A toy robot has two paddle-shaped black arms that a child turns by hand, all the way round. Both sides use the same piece: 600,000 a year.

Datum: the shoulder axis; x outward from the robot's middle, z up, in mm.

- The body's flat shoulder face is at x 29.7.
- The arm is carried by a blue ABS hub, 8 across, that ends at x 29.7. A slot runs through the hub from x 29.7 to 25.2: 3.46 high, within a circle of 5.86.
- Two prongs stand 4 out of the hub, above and below the slot. Each is 4.14 wide and fills z 1.73 to radius 3.82. Their blue should be seen from outside.
- The arm may reach x 40, and 24 below the axis.
- A child can pull outward with 90 N, 18 below the axis.

The pull sets the structure: 90 N × 18 mm is 1.6 N m of bending at the shoulder. I choose black ABS, moulded, because it is tough and cements to a hub of the same plastic.

The paddle is an oval shell, 21 mm wide and 29.5 long, reaching 21 mm below the axis. A solid paddle of this size would sink and cool slowly, so it is hollow behind, with about 1.6 mm at the crown. It slopes outward as it goes down, which leaves 5.5 mm between its rim and the plane of the shoulder face at 18 mm below the axis. A fingertip gets in there.

Two gussets, 1.1 mm thick at the free edge and 1.2 mm at the root, run down from the boss and merge into the paddle's wall about 14 mm below the axis. They stiffen the hollow next to the boss, where the bending is greatest.

A flat tenon, 3.4 mm thick, enters the hub's slot and transmits the turning. Two windows take the prongs with 0.03 mm of cement round them. They go right through, so the blue shows without paint. The full pull still has to be tested.

The part in CadQuery (millimetres):

```python
"""Arm. About the shoulder axis, x outward from the robot's middle."""

import math
import cadquery as cq

WALL = 1.5
DRAFT = 0.6  # polished tools
SHOULDER_X = 29.7
SHOULDER_D = 9.5
PAD_X = 27.6
PADDLE_W, PADDLE_H, PADDLE_DROP, PADDLE_X, PADDLE_SLOPE = 21, 29.5, 6.3, 33.9, 0.265
PADDLE_RISE, PADDLE_RIM = 4.1, 1.8  # outside and inside of the widest line
TENON_D = 5.8
BAR_T = 3.4
KEEPER_T = 1.55
RING_CORD, RING_SQUEEZE = 1, 0.15  # O-ring 8 x 1 between the hub's flange, inside the body, and the body's wall; its friction holds the arm
KEEPER_X = PAD_X - RING_CORD + RING_SQUEEZE
WINDOW_W, WINDOW_R = 4.2, 3.85
GUSSET_Y, GUSSET_L, GUSSET_T = 2.8, 19, 1.3
SIDES = (1, -1)


def bar(a, b, start, end, draft=DRAFT):
    """A block along x with the spans a and b at start, which narrows by its draft toward end."""
    less = abs(end - start) * math.tan(math.radians(draft))
    w, h = abs(a[1] - a[0]), abs(b[1] - b[0])
    return (
        cq.Workplane("YZ", origin=(start, sum(a) / 2, sum(b) / 2))
        .rect(w, h)
        .workplane(offset=end - start)
        .rect(w - 2 * less, h - 2 * less)
        .loft(ruled=True)
    )


def post(d, start, end, draft=DRAFT):
    """A round boss or hole along x of diameter d at start, which narrows by its draft toward end."""
    length = abs(end - start)
    tip = d / 2 - length * math.tan(math.radians(draft))
    way = cq.Vector(1 if end > start else -1, 0, 0)
    return cq.Workplane(obj=cq.Solid.makeCone(d / 2, tip, length, cq.Vector(start, 0, 0), way))


def rod(d, start, end):
    """A round bar along x with straight sides."""
    return cq.Workplane("YZ", origin=(start, 0, 0)).circle(d / 2).extrude(end - start)


def slab(corners, half_width):
    """A prism with straight sides through corners."""
    return cq.Workplane("XZ").polyline(corners).close().extrude(half_width, both=True)


def both(half):
    return -half, half


def about(middle, size):
    return middle - size / 2, middle + size / 2


def pebble(width, length, height, x):
    """An oval body whose widest line lies at x and slopes outward from the shoulder."""
    ball = cq.Workplane("XY").sphere(1).rotate((0, 0, 0), (0, 0, 1), 180).val()
    shape = cq.Matrix(
        [
            [height, 0, -PADDLE_SLOPE * length / 2, x],
            [0, width / 2, 0, 0],
            [0, 0, length / 2, -PADDLE_DROP],
            [0, 0, 0, 1],
        ]
    )
    return cq.Workplane(obj=ball.transformGeometry(shape))


def paddle(out=0):
    return pebble(PADDLE_W, PADDLE_H, PADDLE_RISE, PADDLE_X + out)


def inside_paddle(height):
    """What lies on the body's side of a plane so high over the paddle's widest line."""
    slope = [(PADDLE_X + height - PADDLE_SLOPE * (z + PADDLE_DROP), z) for z in (-40, 30)]
    return slab([(0, -40), *slope, (0, 30)], 30)


def tenon():
    """The shoulder's bar runs on into the hub."""
    end = KEEPER_X - KEEPER_T + 0.2
    return post(TENON_D, SHOULDER_X, end).intersect(bar(both(5), both(BAR_T / 2), SHOULDER_X, end))


foot = PADDLE_X - PADDLE_RIM - 0.5
arm = (
    paddle()
    .cut(inside_paddle(-PADDLE_RIM))
    .cut(bar(both(12), both(25), 20, SHOULDER_X + 0.2, draft=0))
    .cut(pebble(PADDLE_W - 4.4, PADDLE_H - 5.6, PADDLE_RISE + PADDLE_RIM - WALL + 0.2, PADDLE_X - PADDLE_RIM - 0.3))
)

# Two gussets from the boss into the hollow
for k in SIDES:
    gusset = (
        bar(about(k * GUSSET_Y, GUSSET_T), (-GUSSET_L, -2), 40, SHOULDER_X)
        .intersect(slab([(foot, 0), (foot, -4), (40, -GUSSET_L), (40, 0)], 5))
        .intersect(paddle(-0.6))
    )
    arm = arm.union(gusset)

# Shoulder boss, and the ring and raised bar on its outside
boss = post(SHOULDER_D, SHOULDER_X, 45, -DRAFT).intersect(paddle(-0.6).union(inside_paddle(-0.2)))
raised_bar = (
    bar(both(6), both(BAR_T / 2 - 0.1), SHOULDER_X + 3.5, 45, draft=0)
    .intersect(rod(SHOULDER_D - 1.2, SHOULDER_X, 45))
    .intersect(paddle(0.5))
)
ring = rod(SHOULDER_D + 0.1, SHOULDER_X + 2, 45).cut(rod(SHOULDER_D - 1, SHOULDER_X, 45))
arm = arm.union(boss).union(raised_bar).cut(ring.cut(paddle(-0.35)))

# The two windows beside the shoulder's bar
for k in SIDES:
    window = bar(both(WINDOW_W / 2), (k * BAR_T / 2, k * 6), SHOULDER_X, 45).intersect(
        post(2 * WINDOW_R, SHOULDER_X, 45)
    )
    arm = arm.cut(window)

result = arm.union(tenon())
```
